This arm joins a welding robot's shoulder and elbow drives and carries up to 1,450 N m. Positions are forward, up and out, in mm, from the centre of the shoulder drive's face. Angles run from forward to up. That drive has a 60 spigot, twelve M10 on a 110 circle from 15°, and a hole for a 10 pin at 0°. The elbow drive, at (0, 580, 3), has a 100 spigot, sixteen M5 on a 122 circle from 0°, and a hole for a 5 pin at 11.25°. Both pins are set in the arm. A stop pin at (8, 128, 27), with a shank 32 by 42 and a 20 waist in a soft 32 sleeve that ends 38.5 from the shank, takes 25 kN at 34 from its shank and may bend 40° forward or back, at 5 from it. The elbow stop at (0, 462, 4) has a 14 by 20 tenon and an M6. Two cables, 18 and 16 thick, run up inside, in at about (-29, 78) and out at about (-25, 515), both on the outer side. A cover 78 out closes them with four M5, and two M4 screws stick 3 through it at (-78, 140) and (-14, 140). A disc 30 out has M4 at ±30 up. The neighbours' zero marks stand at 30° round the shoulder and at 135° round the elbow. 150 a year.

Both drives face the same way, so their seats can be milled in one set-up and stay parallel. A cored sand casting in A356 gives the hollow that the cables need, and 150 a year pays for a pattern but not for a die.

Between the hubs the arm is a box of 144 by 74 mm with 10 mm walls. At the middle window its section modulus is about 115 cm³, so 1,450 N m gives 13 MPa, and a blow on the stop, at most 25 kN × 0.128 m = 3,200 N m, gives 28 MPa. The stop's socket asks more of the metal: 25 kN at 34 mm from its mouth presses it with up to 25,000 / (32 × 42) × (4 + 6 × 34 / 42) = 165 MPa. A356 yields at about 85 MPa as cast, so the casting must be heat treated to T6, which yields at 165 MPa or more. Three 62 mm windows on the inner side and three of 40 mm under the cover open the hollow for the core and the cables.

The M10 heads bear on a 16 mm floor, the M5 heads on 14 mm. The stop pin's shank sits in a solid boss, below a well 50 by 36 mm and 23 mm deep. With straight ends the well would be too short for the pin to bend 40°: the pin bends 18 mm below the rim and its sleeve ends 33.5 mm past the bend, so the sleeve's end reaches 33.5 × sin 40° + 16 × cos 40° = 34 mm from the middle, 3 mm below the rim, and such a well gives 25. So both ends slope out at 40° as round troughs of 34 mm, which clear the sleeve by 1 mm and make the well 75 mm long at the rim. The front one runs out through the arm's edge. Behind the rear one the boss is 6 mm longer, which keeps 7 mm of metal there, but only down to 18 mm below the rim, so that the cables keep their way. The lowest 62 mm window sits 10 mm higher than the 40 mm one opposite, which leaves 7 mm between it and the well; level with that one, it would meet the well. A mortise takes the elbow stop's tenon, so its screw sees no shear.

The part in CadQuery (millimetres):

```python
"""Upper arm. X is forward, Z up and -Y out; the centre of the shoulder drive's face lies at (0, -78, 0)."""

import math
import cadquery as cq


def polar(r, angle, centre=(0, 0)):
    return centre[0] + r * math.cos(math.radians(angle)), centre[1] + r * math.sin(math.radians(angle))


def ring(circle, count, start=0, centre=(0, 0)):
    return [polar(circle / 2, start + 360 * k / count, centre) for k in range(count)]


UPPER_ARM = 580
AXIS = (0, 0)
STOCK = 3  # on the machined faces of castings
GAP = 0.4
DOWEL_LENGTH, DOWEL_LEAD, REAM_STOCK, REAM_ROOM = {3: 10, 4: 10, 5: 10, 6: 16, 10: 20}, 0.3, 0.2, 0.6  # round dowels are ISO 2338 m6
PITCH = {2.5: 0.45, 3: 0.5, 4: 0.7, 5: 0.8, 6: 1, 8: 1.25, 10: 1.5, 12: 1.75}
CLEAR = {3: 3.4, 4: 4.5, 5: 5.5, 6: 6.6, 8: 9, 10: 11}
WASHER = {5: (10, 1), 6: (12, 1.6), 10: (20, 2)}  # hardened and captive on the screw: diameter, thickness
STOP_D = 32
STOPS = {"swivel": (22, 55), "shoulder": (20, 42)}  # waist, depth of the socket: they take 440 and 320 J
HUB_BOLTS = ring(110, 12, 15)
SHOULDER_STOP_R = 128
ARM_IN, ARM_OUT, ARM_WALL, HUB_D, HUB_FACE, HUB_SEAT, HUB_PILOT, HUB_FLOOR, CAP_Y = -82, -156, 10, 218, -63, -78, 60, -96, -108
ARM_ROWS = [(-102, -20, 20, 8, 2.4), (-90, -52, 52, 17, 2.6), (-68, -79, 79, 28, 3), (-35, -98, 98, 37, 3.2), (0, -104, 103, 44, 3.4), (45, -106, 88, 55, 3.8), (95, -107, 52, 70, 5), (150, -114, 33, 76, 7), (210, -120, 24, 76, 8), (280, -123, 21, 76, 8),
            (350, -120, 22, 76, 8), (425, -111, 29, 76, 7), (480, -101, 43, 66, 6), (535, -90, 66, 46, 5), (580, -81, 79, 32, 5), (615, -71, 71, 24, 4.5), (642, -50, 50, 18, 4), (658, -18, 18, 12, 3)]
ARM_WINDOWS, WINDOW_D = [(-37, 176), (-42, 292), (-37, 418)], 62  # the lowest keeps clear of the stop's well
BACK_WINDOWS, BACK_WINDOW_D = [(-37, 166), *ARM_WINDOWS[1:]], 40
ELBOW_AXIS = (0, UPPER_ARM)
ELBOW_HUB_D, ELBOW_PILOT, ELBOW_STOP_R = 164, 100, 118
ARM_RING = ring(122, 16, centre=ELBOW_AXIS)
ARM_STOP_AT, ARM_STOP_Y = (8, SHOULDER_STOP_R), -105  # the pin stands in a well that gives it room to bend, over a socket in the solid
ELBOW_BUMPER_AT, CAP_SCREWS = (0, UPPER_ARM - ELBOW_STOP_R), [(0, -30), (0, 30)]
BUMPER_BOSS = 21
TENON_X = 7
TENON_Y = 10
TENON_R = 4.5
MORTISE = 8
HUB_WASHERS, RING_WASHERS = HUB_FLOOR + WASHER[10][1], HUB_FLOOR + WASHER[5][1]
ARM_COVER_SCREWS = [(-80, 188), (-19, 197), (-73, 412), (-12, 428)]
CLAMP_SCREWS = [(-46 - 64 / 2, 140), (-46 + 64 / 2, 140)]
CLAMPING_HOLES = [(-96, 193), (-74, 506), AXIS]  # they hold the casting on the table


def oblong(u0, v0, u1, v1, r, start, end):
    """A block with rounded corners, drawn in X and Z, from y = start to y = end."""
    return (
        cq.Workplane("XZ", origin=((u0 + u1) / 2, start, (v0 + v1) / 2))
        .rect(u1 - u0, v1 - v0)
        .extrude(start - end)
        .edges("|Y")
        .fillet(r)
    )


def spoke(inner, outer, width, angle, centre, r, start, end):
    """An oblong that lies along a radius."""
    block = oblong(inner, -width / 2, outer, width / 2, r, start, end)
    return block.rotate((0, 0, 0), (0, -1, 0), angle).translate((centre[0], 0, centre[1]))


def notch(floor, height, r, angle, centre=AXIS):
    """A notch 6 wide and 2 deep in a rim of radius r. Two across a joint are its zero mark: a flat gauge drops into both."""
    return spoke(r - 2, r + 10, 6, angle, centre, 2.9, floor, floor + height + 0.5)


def chamfered(profile):
    """A turned profile as (radius, place), with its chamfers."""
    points = []
    for k, p in enumerate(profile):
        here = cq.Vector(p[0] / 2, p[1])
        near = [cq.Vector(q[0] / 2, q[1]) for q in (profile[k - 1], profile[(k + 1) % len(profile)])]
        points += [here + (q - here).normalized() * p[2] for q in near] if len(p) > 2 else [here]
    return [(p.x, p.y) for p in points]


def turned(profile, points=(AXIS,), side="+Y", level=0):
    """Turned solids at points; the profile is (diameter, height over the face at level, chamfer)."""
    out = 1 if side == "+Y" else -1
    outline = [(r, level + out * height) for r, height in chamfered(profile)]
    solid = cq.Workplane("XY").polyline(outline).close().revolve(360, (0, 0, 0), (0, 1, 0)).val()
    return cq.Workplane(obj=cq.Compound.makeCompound([solid.moved(cq.Location(cq.Vector(x, 0, z))) for x, z in points]))


def rounds(points, d, start, end, far=None):
    """Cylinders at points, or cones that end with the diameter far."""
    return turned([(0, start), (d, start), (far or d, end), (0, end)], points)


def tip(d):
    """The height of a 140 degree drill point."""
    return d / 2 * math.tan(math.radians(20))


def drilled(side, level, points, d, depth, seat=None, through=True):
    """Plain holes; seat is a counterbore (diameter, height over the face) that leaves the face for a screw's head."""
    end = -depth - 0.5 * through
    top = [(d, 0), (seat[0], 0), (seat[0], seat[1] + 0.5), (0, seat[1] + 0.5)] if seat else [(d, 0.2), (0, 0.2)]
    return turned([(0, end - tip(d) * (not through)), (d, end), *top], points, side, level)


def dowel(side, level, points, d):
    """The H7 holes that dowels and diamond pins are set into, for half their length, with a lead-in."""
    core, end = d - REAM_STOCK, -DOWEL_LENGTH[d] / 2
    floor = end - REAM_ROOM
    profile = [(0, floor - tip(core)), (core, floor), (core, end), (d, end), (d, -DOWEL_LEAD), (d + 2 * DOWEL_LEAD + 0.4, 0.2), (0, 0.2)]
    return turned(profile, points, side, level)


def tapped(side, level, points, m, depth, through=False):
    """Threads, drawn at the major diameter; a blind one is drilled three pitches deeper."""
    pitch = PITCH[m]
    core, end, floor = m - pitch, -depth - 2 * through * pitch, -depth - (3 + through) * pitch
    return turned([(0, floor - tip(core)), (core, floor), (core, end), (m, end), (m, 0.2), (0, 0.2)], points, side, level)


def bored(side, level, point, d, depth, lead=0.5):
    """A round seat with a lead-in."""
    return turned([(0, -depth), (d, -depth), (d, -lead), (d + 2 * lead + 0.4, 0.2), (0, 0.2)], [point], side, level)


def section(x, y0, y1, high, power, slope=math.tan(math.radians(2))):
    """A D-shaped outline across X: y0 to y1 on its flat side, with draft. power: 2 is an ellipse, 8 nearly square."""
    y, half, lean = (y0 + y1) / 2, (y1 - y0) / 2, slope * high
    turns = [k * math.pi / 400 for k in range(401)]
    rise = [abs(math.sin(t)) ** (2 / power) if 0 < k < 400 else 0 for k, t in enumerate(turns)]
    fine = [cq.Vector(x, y + (half - lean * r) * math.copysign(abs(math.cos(t)) ** (2 / power), math.cos(t)), high * r) for t, r in zip(turns, rise)]
    run = [0]
    for a, b in zip(fine, fine[1:]):
        run.append(run[-1] + (b - a).Length)
    points, i = [fine[0]], 0
    for k in range(1, 20):
        s = run[-1] * k / 20
        while run[i + 1] <= s:
            i += 1
        points.append(fine[i] + (fine[i + 1] - fine[i]) * ((s - run[i]) / (run[i + 1] - run[i])))
    points.append(fine[-1])
    ways = [cq.Vector(0, -lean, w * high).normalized() * (run[-1] / 20) for w in (1, -1)]
    curve = cq.Edge.makeSpline(points, tangents=ways, parameters=list(range(21)), scale=False)
    return cq.Wire.assembleEdges([curve, cq.Edge.makeLine(points[-1], points[0])])


def even(rows, count=36):
    """Rows at even steps, on curves that pass through the given ones and never overshoot them."""
    steps = [math.hypot(b[0] - a[0], max(abs(v - u) for u, v in zip(a[1:4], b[1:4]))) for a, b in zip(rows, rows[1:])]
    rates = [[(v - u) / h for u, v in zip(a, b)] for a, b, h in zip(rows, rows[1:], steps)]
    slopes = [rates[0], *([2 * p * q / (p + q) if p * q > 0 else 0 for p, q in zip(a, b)] for a, b in zip(rates, rates[1:])), rates[-1]]
    out = []
    for i in range(count):
        s, k = i * sum(steps) / (count - 1), 0
        while k < len(steps) - 1 and s > steps[k]:
            s, k = s - steps[k], k + 1
        t, h = s / steps[k], steps[k]
        out.append([(1 + 2 * t) * (1 - t) ** 2 * a + t * (1 - t) ** 2 * h * p + t * t * (3 - 2 * t) * b + t * t * (t - 1) * h * q for a, b, p, q in zip(rows[k], rows[k + 1], slopes[k], slopes[k + 1])])
    return out


def arm_body(rows, flat, count):
    """A smooth solid along the upper arm, with its flat side at y = flat."""
    place = cq.Location(cq.Plane((0, flat, 0), (0, 0, 1), (0, -1, 0)))
    sections = [section(z, -x1, -x0, high, power).moved(place) for z, x0, x1, high, power in even(rows, count)]
    return cq.Workplane(obj=cq.Solid.makeLoft(sections))


def upper_arm_skin():
    hub = turned([(0, HUB_FACE), (HUB_D - 2, HUB_FACE, 1.5), (HUB_D, ARM_IN), (HUB_D - 1, ARM_IN - 5, 2), (0, ARM_IN - 5)])
    elbow = turned(
        [(0, ARM_IN + 1 + STOCK), (ELBOW_HUB_D - 14, ARM_IN + 1 + STOCK), (ELBOW_HUB_D - 12, ARM_IN), (ELBOW_HUB_D + 1, ARM_IN), (ELBOW_HUB_D, ARM_IN - 8, 2), (0, ARM_IN - 8)],
        [ELBOW_AXIS],
    )
    return arm_body(ARM_ROWS, ARM_IN, 40).union(hub).union(elbow)


def upper_arm_room():
    """The hollow of the beam, with its windows and the two ways for the harness."""
    rows = [(z, x0 + ARM_WALL, x1 - ARM_WALL, high - 2 * ARM_WALL - 2, power) for z, x0, x1, high, power in ARM_ROWS if 90 < z < 490]
    room = arm_body(rows, ARM_IN - ARM_WALL, 16).cut(rounds(ARM_COVER_SCREWS, 16, ARM_OUT, ARM_OUT + 17))
    for rear, y in ((38, ARM_STOP_Y + 5), (32, ARM_STOP_Y - 8), (25, ARM_OUT)):  # the boss of the shoulder's stop, in steps that clear the cables
        room = room.cut(oblong(ARM_STOP_AT[0] - rear, 70, 70, ARM_STOP_AT[1] + 25, 25, ARM_IN, y))
    return (
        room.cut(spoke(-22, 22, 22, 0, ELBOW_BUMPER_AT, 10, ARM_IN, ARM_IN - BUMPER_BOSS))
        .union(rounds(ARM_WINDOWS, WINDOW_D, ARM_IN + 20, ARM_IN - 20))
        .union(rounds(BACK_WINDOWS, BACK_WINDOW_D, ARM_IN - 15, ARM_OUT - 22))
        .union(oblong(-52, 30, -8, 116, 18, -104, ARM_OUT - 22))
        .union(oblong(-52, 462, -8, 545, 18, -101, ARM_OUT - 22))
    )


def upper_arm_casting():
    start, end = ARM_OUT - 10, HUB_FLOOR - 2
    casting = (
        upper_arm_skin()
        .cut(rounds([AXIS], 140, start, end, 140 - 2 * (end - start) * math.tan(math.radians(1.5))))
        .cut(rounds([ELBOW_AXIS], 146, end, start, 226))
        .union(rounds(CAP_SCREWS, 18, HUB_FLOOR, CAP_Y - STOCK, 15))
        .cut(rounds([AXIS], 161, HUB_FACE, HUB_SEAT + STOCK, 159))
        .cut(upper_arm_room())
        .cut(spoke(-25, 25, 36, 0, ARM_STOP_AT, 17.9, ARM_IN, ARM_STOP_Y))
    )
    for s in (-1, 1):  # the well's sloping ends, 1 mm clear of the bent pin's sleeve
        # across the pin where it bends, 40 degrees back and forward
        bend = cq.Plane((ARM_STOP_AT[0], ARM_STOP_Y + 5, ARM_STOP_AT[1]), (0, 0, 1), (s * math.sin(math.radians(40)), math.cos(math.radians(40)), 0))
        casting = casting.cut(cq.Workplane(bend).workplane(offset=10).circle((STOP_D + 2) / 2).extrude(30))
    return casting.cut(rounds([ARM_STOP_AT], STOP_D - 2 * STOCK, ARM_STOP_Y, ARM_STOP_Y - STOPS["shoulder"][1] + STOCK))


# The inner side: the seats of the two drives, the shoulder's stop and the elbow's bumper
arm = (
    upper_arm_casting()
    .cut(drilled("+Y", HUB_SEAT + STOCK, CLAMPING_HOLES, 9, HUB_SEAT + STOCK - ARM_OUT))
    .cut(rounds([AXIS], 166, HUB_FACE + 0.5, HUB_SEAT))
    .cut(bored("+Y", HUB_SEAT, AXIS, HUB_PILOT, 5))
    .cut(rounds([ELBOW_AXIS], ELBOW_HUB_D - 8, ARM_IN + 1, ARM_IN + 1 + STOCK + 0.5))
    .cut(bored("+Y", ARM_IN + 1, ELBOW_AXIS, ELBOW_PILOT, 5))
    .cut(dowel("+Y", HUB_SEAT, [(55, 0)], 10))
    .cut(dowel("+Y", ARM_IN + 1, [polar(61, 11.25, ELBOW_AXIS)], 5))
    .cut(notch(HUB_FACE - 6, 6, HUB_D / 2 - 1, 30))
    .cut(notch(ARM_IN - 5, 5 + STOCK, ELBOW_HUB_D / 2, 135, ELBOW_AXIS))
    .cut(bored("+Y", ARM_STOP_Y, ARM_STOP_AT, STOP_D, STOPS["shoulder"][1]))
    .cut(spoke(-TENON_X - GAP / 2, TENON_X + GAP / 2, 2 * TENON_Y + GAP, 0, ELBOW_BUMPER_AT, TENON_R + GAP / 2, ARM_IN - MORTISE, ARM_IN + 0.5))
    .cut(tapped("+Y", ARM_IN - MORTISE, [ELBOW_BUMPER_AT], 6, BUMPER_BOSS - MORTISE, True))
)

# The outer side: the cover's face, the screws of the drives and the cap's pads
arm = (
    arm.cut(cq.Workplane("XZ", origin=(-45, ARM_OUT, 285)).rect(138, 378).extrude(STOCK + 0.5))
    .cut(tapped("-Y", ARM_OUT, ARM_COVER_SCREWS, 5, 10))
    .cut(drilled("-Y", ARM_OUT, CLAMP_SCREWS, 6, 4, through=False))
    .cut(drilled("-Y", HUB_WASHERS, HUB_BOLTS, CLEAR[10], HUB_SEAT - HUB_WASHERS, (WASHER[10][0] + 1, 5)))
    .cut(drilled("-Y", RING_WASHERS, ARM_RING, CLEAR[5], ARM_IN + 1 - RING_WASHERS, (WASHER[5][0] + 1, 4)))
    .cut(oblong(-14, -44, 14, 44, 10, CAP_Y, CAP_Y - STOCK - 0.5))
    .cut(tapped("-Y", CAP_Y, CAP_SCREWS, 4, 9))
)

result = arm
```
